Cover for the roll drive of a robot's hand, 60 a year. It keeps rain and grit out and carries a camera.

Datum: the hand's axis, on the drive's front plate; z forward.
- A 50 mm spindle turns on the axis; its 58 mm flange begins at z 103.
- A bought seal, 50 x 58 x 4, closes the gap round the spindle.
- The motor, 97 mm long, stands on the plate at x −46. It is 36 mm across up to z 80; the brake beyond that is 28 mm across.
- M3 threads in the plate: (21, ±28) and (35, 0).
- The motor's plug leaves toward +y at x −46, z 45, through a rubber bush for a 14 mm hole, which seats at y 23.
- The camera's foot, 66 x 26 mm, lies at y −27, centred on x −46, z 65, with M3 screws 56 mm apart along z.

The hand gets knocked about.

Two round housings side by side, a seal seat, a cable outlet and a camera pad would take several pieces in metal, and 60 a year don't pay for a mould. Sintered PA12 gives all of it in one tough shell.

The walls are 2.5 mm. They follow spindle and motor with 1.5 and 0.5 mm of air, so the hand stays slim. The shell ends at z 101, which leaves 1.5 mm beyond the motor and 2 mm to the turning flange.

At the front a collar thickens the rim round the 58 mm seat, 4 mm deep, so the seal can be pressed in. It passes the motor's brake with 0.5 mm of air. Sintering alone would leave the seat up to about 0.3 mm out, and a pressed seal wants H8, which is 0.046 mm. So it is sintered at 57 mm and turned out to 58 H8; the program gives the sinterer's shape as `blank` and the finished one as `result`. A flat 20 mm boss seats the bush. The camera's pad covers its whole foot, with two blind 4 mm holes for melted-in threads, as screws would soon wear out bare nylon. Three lugs, 3 mm thick, take the screws into the plate. All three stand on the spindle's side, so a dry rim would let rain creep in round the motor. The whole rim is therefore bedded on the plate in adhesive sealant, which also holds down the motor's end. The sealant must fill two of the plate's own screw holes too, at (−37, ±22), as they open under the rim. To reach the motor, one cuts the bead and lays it anew. A low raised panel runs along the motor's side.

CAD program (CadQuery, mm):

```python
"""Roll cover. The plate's front, z 0 in the brief, lies at z 69 here."""

from math import asin, atan2, cos, hypot, sin
import cadquery as cq

CLEAR = {3: 3.4, 4: 4.5, 5: 5.5, 6: 6.6, 8: 9}
EDGE = 0.5  # lead-in chamfer
ROLL_SEAL = (50, 58, 4)
ROLL_TEETH = 72
ROLL_PINION = 20
ROLL_MODULE = 1
ROLL_CENTRES = ROLL_MODULE * (ROLL_TEETH + ROLL_PINION) / 2
CASE_FRONT, ROLL_PLATE_T, COVER_FRONT = 63, 6, 170
COVER_SCREWS = [(21, 28), (21, -28), (35, 0)]
HAND_CAMERA, HAND_CAMERA_PAD, CAMERA_HOLES = 134, 27, (28, -28)


def outline(*circles):
    """The wire of a band that runs anticlockwise round circles (x, y, radius). Radius 0 is a corner, a negative one an inside curve."""
    spans = []
    for (x0, y0, r0), (x1, y1, r1) in zip(circles, circles[1:] + circles[:1]):
        heading = atan2(y1 - y0, x1 - x0) - asin((r1 - r0) / hypot(x1 - x0, y1 - y0))
        ox, oy = sin(heading), -cos(heading)
        spans.append(((x0 + ox * r0, y0 + oy * r0), (x1 + ox * r1, y1 + oy * r1), r1))
    band = cq.Workplane("XY", origin=(0, 0, ROLL_COVER_BACK)).moveTo(*spans[0][0])
    for (start, end, radius), following in zip(spans, spans[1:] + spans[:1]):
        band = band.lineTo(*end)
        if radius:
            band = band.tangentArcPoint(following[0], relative=False)
    return band.close()


ROLL_COVER_BACK = CASE_FRONT + ROLL_PLATE_T  # the rim, bedded in adhesive sealant
ROLL_LEADS = ROLL_COVER_BACK + 45

cover = (
    outline((0, 0, 29), (-ROLL_CENTRES, 0, 21))
    .extrude(COVER_FRONT - ROLL_COVER_BACK)
    .faces(">Z")
    .edges()
    .fillet(2)
)

# the raised panel over the motor
panel = (
    cq.Workplane("YZ", origin=(-ROLL_CENTRES - 22, 0, (ROLL_COVER_BACK + COVER_FRONT) / 2))
    .slot2D(92, 28, 90)
    .extrude(10)
    .faces("<X")
    .edges()
    .fillet(0.9)
)
outlet = cq.Workplane("XZ", origin=(-ROLL_CENTRES, 23, ROLL_LEADS)).circle(10).extrude(6)
camera_pad = cq.Workplane("XY", origin=(-ROLL_CENTRES, -HAND_CAMERA_PAD, HAND_CAMERA)).box(
    28, HAND_CAMERA_PAD - 14, 66, centered=(True, False, True)
)
cover = cover.union(panel).union(outlet).union(camera_pad)

for x, y in COVER_SCREWS:
    cover = cover.union(outline((0, 0, 12), (x, y, 5)).extrude(3))

cavity = outline((0, 0, 26.5), (-ROLL_CENTRES, 0, 18.5)).extrude(
    COVER_FRONT - ROLL_COVER_BACK - 2.5
)
seal_ring = (
    cq.Workplane("XY", origin=(0, 0, COVER_FRONT))
    .circle((ROLL_SEAL[1] + 5) / 2)
    .extrude(-(ROLL_SEAL[2] + 2.5))
)
cover = (
    cover.cut(cavity)
    .union(seal_ring)
    .faces(">Z")
    .workplane(origin=(0, 0, COVER_FRONT))
    .cboreHole(51.5, ROLL_SEAL[1], ROLL_SEAL[2], ROLL_SEAL[2] + 2.5)  # turned to H8
    .faces(">Z")
    .edges(cq.selectors.NearestToPointSelector((0, 0, COVER_FRONT)))
    .chamfer(EDGE)
)

lead_hole = cq.Workplane("XZ", origin=(-ROLL_CENTRES, 0, ROLL_LEADS)).circle(7).extrude(-30)
screw_holes = (
    cq.Workplane("XY", origin=(0, 0, ROLL_COVER_BACK))
    .pushPoints(COVER_SCREWS)
    .circle(CLEAR[3] / 2)
    .extrude(3)
)
camera_holes = (
    cq.Workplane("XZ", origin=(-ROLL_CENTRES, -HAND_CAMERA_PAD, HAND_CAMERA))
    .pushPoints([(0, z) for z in CAMERA_HOLES])
    .circle(2)
    .extrude(-6)
)

result = cover.cut(lead_hole).cut(screw_holes).cut(camera_holes)
```
